Two fans draw room air through the coils of an air dryer. Each needs a wheel that moves about 650 m³/h with some 32 W at the shaft, at 2600 rpm, all day, in dusty air of up to 60 °C.

- The wheel turns in a 206 mm hole in a sheet-metal shroud and should clear it by 2 to 5 mm.
- It is riveted to a turned hub on the motor side: pilot 14 mm in diameter and 2 mm long, flange 40 mm in diameter, three 3 mm rivets on a 14.5 mm radius.
- The hub's flange face lies 10 mm on the coil side of the shroud's motor-side face. From that flange face, the coil is 34 mm away on one side and the guard's wires 46 mm on the other.
- Air flows from coil to motor. Seen from the motor side, the shaft turns clockwise.
- Quantity: 2400 a year.

2400 wheels a year do not repay a moulding or pressing tool, so the wheel is one laser-cut blank of 2 mm 5052-H32 with five folds. This alloy takes the 3 mm inside radius without cracking.

A 56 mm centre disc carries five flat spokes, 20 mm wide. Each spoke leads, and behind it a wing is folded 32° toward the motor, which pushes the air that way. The fold starts 5.5 mm outside the disc and stiffens the blade from there to its tip.

The wing's outer edge is cut to a 130 mm radius. Once folded, it lies about 99 mm from the axis all along, 4 mm inside the shroud's hole; a plain circular cut would draw inward toward the trailing edge. The wings rise about 30 mm, well short of the guard. Their trailing corners are rounded to 8 mm.

The centre hole is 14.1 mm for the hub's pilot, so the pilot centres the wheel and the three rivets only hold it.

CAD program (CadQuery, mm):

```python
"""Impeller. Each blade is a flat leading spoke and a wing that is folded toward the motor.

Z points to the motor. Z = 0 is the wheel's coil-side face; the hub's flange face lies at Z = 2.
"""

import cadquery as cq

BLADES = 5
BLADE_T = 2
BLADE_ANGLE, BLADE_BEND_R, SPOKE, SPIDER_D = 32, 3, 20, 56
BLADE_ROOT, BLADE_TIP, BLADE_TIP_R, BLADE_CORNER, SPOKE_CHAMFER = 32, 98, 130, 8, 6
TRAILING_EDGE = [(80, 54), (42, 38)]  # its ends, along the spoke and from the fold
HUB_PILOT = 14
HUB_RIVET_R = 14.5
HUB_RIVET_HOLE = 3.1
PILOT_PLAY = 0.1

root, tip = BLADE_ROOT, BLADE_TIP
fold_z = BLADE_T + BLADE_BEND_R

wing = (
    cq.Workplane("XY", origin=(0, SPOKE / 2, 0))
    .moveTo(tip, 0)
    .radiusArc(TRAILING_EDGE[0], -BLADE_TIP_R)
    .lineTo(*TRAILING_EDGE[1])
    .lineTo(root, 0)
    .close()
    .extrude(BLADE_T)
    .edges("|Z")
    .edges(">>Y[-1] or >>Y[-2]")
    .fillet(BLADE_CORNER)
    .rotate((0, SPOKE / 2, fold_z), (1, SPOKE / 2, fold_z), BLADE_ANGLE)
)

spoke = (
    cq.Workplane("XY")
    .polyline([
        (0, -SPOKE / 2),
        (tip - SPOKE_CHAMFER, -SPOKE / 2),
        (tip, SPOKE_CHAMFER - SPOKE / 2),
        (tip, SPOKE / 2),
        (0, SPOKE / 2),
    ])
    .close()
    .extrude(BLADE_T)
)

bend = (
    cq.Workplane("XZ", origin=(0, SPOKE / 2, 0))
    .polyline([(root, 0), (tip, 0), (tip, BLADE_T), (root, BLADE_T)])
    .close()
    .revolve(BLADE_ANGLE, (0, fold_z), (1, fold_z))
)

blade = spoke.union(bend).union(wing)

part = cq.Workplane("XY").circle(SPIDER_D / 2).extrude(BLADE_T)
for k in range(BLADES):
    part = part.union(blade.rotate((0, 0, 0), (0, 0, 1), k * 360 / BLADES))

pilot = cq.Workplane("XY").circle((HUB_PILOT + PILOT_PLAY) / 2).extrude(BLADE_T)
rivets = (
    cq.Workplane("XY")
    .polarArray(HUB_RIVET_R, 60, 360, 3)
    .circle(HUB_RIVET_HOLE / 2)
    .extrude(BLADE_T)
)

result = part.cut(pilot).cut(rivets)
```
